The front legs of a drone's landing gear are pairs of 1.5 mm plates whose facing sides stand 20 mm apart; this piece joins the two so that they bend as one, since a single plate bows at about 24 N and a landing puts 135 N on each. At every joining place both plates have facing slots, 18 mm long and 1.7 mm wide with round ends, and a 3.2 mm hole in the slot's middle through which an M3 × 8 screw with a 0.5 mm washer can enter from outside. Eight go into each landing gear, four of them screwed, which makes 8,000 a year for dry outdoor use.

With 8,000 a year and two duties, screwed and unscrewed, one shape should serve everywhere. It is a 30 × 20 mm plate routed from 1.5 mm FR4, like any piece here that takes the landing.

The 20 mm is the distance between shoulders, so it sets the gap. Each end has a 16.6 mm tab with 0.8 mm reliefs at its roots, so the shoulders seat flat. The tab is 1.35 mm deep and ends inside the slot, which lets the screw's washer clamp the leg.

The screw reaches 8 − 0.5 − 1.5 = 6 mm into the piece, so the slot for it is 7.2 mm deep. A pocket 5.6 mm wide keeps the 5.5 mm nut from turning. The slots from both ends leave 5.6 mm of sheet between them.

Two 7 × 13 mm windows take out nearly a third of the area and leave 2.2 mm at the sides.

The model, in CadQuery:

```python
"""Web."""

import cadquery as cq

T = 1.5  # every plate; the laminate comes within 0.15, the glass-epoxy within 0.075
RELIEF_R = 0.8  # least inside radius
TAB_SHORT = 1.4  # a tab is this much shorter than its round-ended slot, so that the thickest sheet clears at its corners
TAB_LEAD = 0.4
SCREWED_TAB = T - 0.15  # a tab under a screw's washer ends inside its slot, so that the washer clamps the slotted plate; the tab stops that plate from dishing further
LONG_SLOT = 18
M3_HOLE = 3.2
BRIDGE = 2  # from a plate's edge to the nut in its T-slot
POCKET_W, POCKET_L, T_SLOT_L = 5.6, 3.3, 7.2
RIB_GAP = 20
WEB_L, WEB_WINDOW, WEB_WINDOW_X = 30, (7, 13, 2.5), 9.3
SIDES = (-1, 1)


def at_ends(inset):
    """Places on the web's centre line, this far in from each of its long edges."""
    return [(0, side * (RIB_GAP / 2 - inset)) for side in SIDES]


def windows(width, height, radius, places):
    """Cutters with rounded corners."""
    return cq.Workplane("XY").pushPoints(places).rect(width, height).extrude(T).edges("|Z").fillet(radius)


half = (LONG_SLOT - TAB_SHORT) / 2
edge = RIB_GAP / 2
tip = edge + SCREWED_TAB

# Tabs with a lead-in, relieved at the root so that the shoulder seats.
web = (
    cq.Workplane("XY")
    .moveTo(-WEB_L / 2, 0)
    .lineTo(-WEB_L / 2, edge)
    .lineTo(-half - 2 * RELIEF_R, edge)
    .threePointArc((-half - RELIEF_R, edge - RELIEF_R), (-half, edge))
    .lineTo(-half, tip - TAB_LEAD)
    .lineTo(TAB_LEAD - half, tip)
    .lineTo(half - TAB_LEAD, tip)
    .lineTo(half, tip - TAB_LEAD)
    .lineTo(half, edge)
    .threePointArc((half + RELIEF_R, edge - RELIEF_R), (half + 2 * RELIEF_R, edge))
    .lineTo(WEB_L / 2, edge)
    .lineTo(WEB_L / 2, 0)
    .mirrorX()
    .extrude(T)
)

# Ways for an M3 screw, each with a pocket that keeps its nut from turning.
web = (
    web.pushPoints(at_ends(0))
    .slot2D(2 * T_SLOT_L, M3_HOLE, 90)
    .cutBlind(T)
    .cut(windows(POCKET_W, POCKET_L, RELIEF_R, at_ends(BRIDGE + POCKET_L / 2)))
    .pushPoints(at_ends(BRIDGE + RELIEF_R))
    .slot2D(POCKET_W + 2 * RELIEF_R, 2 * RELIEF_R)
    .cutBlind(T)
)

result = web.cut(windows(*WEB_WINDOW, [(side * WEB_WINDOW_X, 0) for side in SIDES]))
```
